This box joins an electric cylinder to the gearbox standing beside it, and encloses the belt between them. 500 a year.

Datum: the screw's axis at the box's top face.
- Cylinder's rear block: spigot 52 mm, 9 mm long. Four M6 x 50 screws on a 46.5 mm square go up from inside, through the 30 mm block, and need at least 10 mm of thread beyond.
- Gearbox: axis 80 mm away, sliding 2 mm each way along the centre line. Nose 50 mm, 6 mm long; four M5 on a 70 mm circle at 45°; flange 60 mm square. Its screws end in a sliding nut plate, 61 mm square and 5 mm thick, under the top wall.
- Pulley on the screw: 52 mm across, 17 to 47 mm below the datum. The 4 mm washer under it reaches 51 mm.
- A screwed lid closes the bottom. Its inside is hollowed 4 mm deep.
- Belt load between the axes: 400 N. A push of 4.5 kN goes from the block through the top wall into the M6 heads.
- Width at most 90 mm. Workshop dust.

The box must hold two axes parallel under 400 N and let one of them slide. I mill it from 6061 plate: one deep pocket from below, then both seats from above in one set-up, so their distance and squareness come from the machine.

The top wall is 8 mm. It takes the gearbox's 6 mm nose and leaves the M6 screws 50 - 38 = 12 mm of thread. The push adds at most 4,500 / 4 = 1,125 N to each M6 head. Tightened to 8 N m, a head already presses with about 8 / (0.2 x 0.006) = 6,700 N, so its 44 mm² ring bears on the wall with up to (6,700 + 1,125) / 44, about 180 MPa. The plate, in temper T6, yields at about 275 MPa, so it holds. The block's seat is a round 52 mm hole. The gearbox's seat is a slot 50.1 mm wide and 4 mm longer than that, with four matching 5.5 mm slots for its screws.

The pocket is 62 mm wide, so the 61 mm nut plate slides but can't turn. Its 9 mm corners suit a stout cutter at 42 mm depth. The long walls are 9 mm thick, which leaves room for six blind M4 threads for the lid. At 50 mm high, the box ends 3 mm beyond the pulley. The pulley's washer stands out 1 mm, into the hollow of the lid.

CAD program (CadQuery, mm):

```python
"""Belt housing. The screw's axis is x = y = 0, with the gearbox towards -y.
z = 0 is the open bottom face, so the brief's datum lies at z = 50."""

import math
import cadquery as cq

EDGE = 0.5
PITCH = {4: 0.7, 5: 0.8, 6: 1, 10: 1.5}
CLEAR = {4: 4.5, 5: 5.5, 6: 6.6}
RUN_OUT = 3  # pitches of drilled hole under a blind thread
CENTRES = 80  # from the screw to the gearbox
HOUSING_W, HOUSING_L, HOUSING_H, HOUSING_R = 80, 158, 50, 2
HOUSING_BACK = 38  # from the screw's axis to its far end
HOUSING_Y = HOUSING_BACK - HOUSING_L / 2
POCKET_W, POCKET_L, POCKET_R, DECK = 62, 146, 9, 8
TENSION = 2  # the gearbox slides this far each way
LID_SCREW_GRID = (70, 65, 2, 3)  # pitch across, pitch along, counts
TAP_DEPTH = 10  # blind M4 threads
TIE_PITCH = 46.5
REGISTER_D = 52
GEARBOX_CIRCLE = 70
PILOT_D = 50
GEARBOX_SEAT_W = PILOT_D + 0.1  # the long hole in the deck


def on_circle(diameter, count, first=0):
    turns = [math.radians(first + 360 * k / count) for k in range(count)]
    return [(diameter / 2 * math.cos(a), diameter / 2 * math.sin(a)) for a in turns]


def on_grid(across, along, nx=2, ny=2, y=0):
    return [((i - (nx - 1) / 2) * across, y + (j - (ny - 1) / 2) * along) for i in range(nx) for j in range(ny)]


BARREL_HOLES = on_grid(TIE_PITCH, TIE_PITCH)
LID_HOLES = on_grid(*LID_SCREW_GRID, y=HOUSING_Y)
CORNER_HOLES = on_circle(GEARBOX_CIRCLE, 4, 45)


def tapped(points, d, depth):
    """Cutter for blind threads up from z = 0, with the drilled hole under each."""
    threads = cq.Workplane("XY").pushPoints(points).circle(d / 2).extrude(depth)
    drilled = cq.Workplane("XY").pushPoints(points).circle((d - PITCH[d]) / 2).extrude(depth + RUN_OUT * PITCH[d])
    return threads.union(drilled)


base = cq.Workplane("XY", origin=(0, HOUSING_Y, 0))
top = cq.Workplane("XY", origin=(0, 0, HOUSING_H))

pocket = (
    base.box(POCKET_W, POCKET_L, HOUSING_H - DECK, centered=(True, True, False))
    .edges("|Z")
    .fillet(POCKET_R)
)
housing = (
    base.box(HOUSING_W, HOUSING_L, HOUSING_H, centered=(True, True, False))
    .edges("|Z")
    .fillet(HOUSING_R)
    .faces(">Z")
    .edges()
    .chamfer(EDGE)
    .cut(pocket)
)

# seats of the rear block and of the gearbox
housing = (
    housing.copyWorkplane(top)
    .pushPoints([(0, 0)])
    .circle(REGISTER_D / 2)
    .pushPoints([(0, -CENTRES)])
    .slot2D(2 * TENSION + GEARBOX_SEAT_W, GEARBOX_SEAT_W, 90)
    .cutBlind(-DECK)
)
seat_edges = [e for w in housing.faces(">Z").val().innerWires() for e in w.Edges()]
housing = housing.newObject(seat_edges).chamfer(EDGE)

housing = (
    housing.copyWorkplane(top)
    .pushPoints([(x, y - CENTRES) for x, y in CORNER_HOLES])
    .slot2D(2 * TENSION + CLEAR[5], CLEAR[5], 90)
    .pushPoints(BARREL_HOLES)
    .circle(CLEAR[6] / 2)
    .cutBlind(-DECK)
)
housing = housing.cut(tapped(LID_HOLES, 4, TAP_DEPTH))

result = housing
```
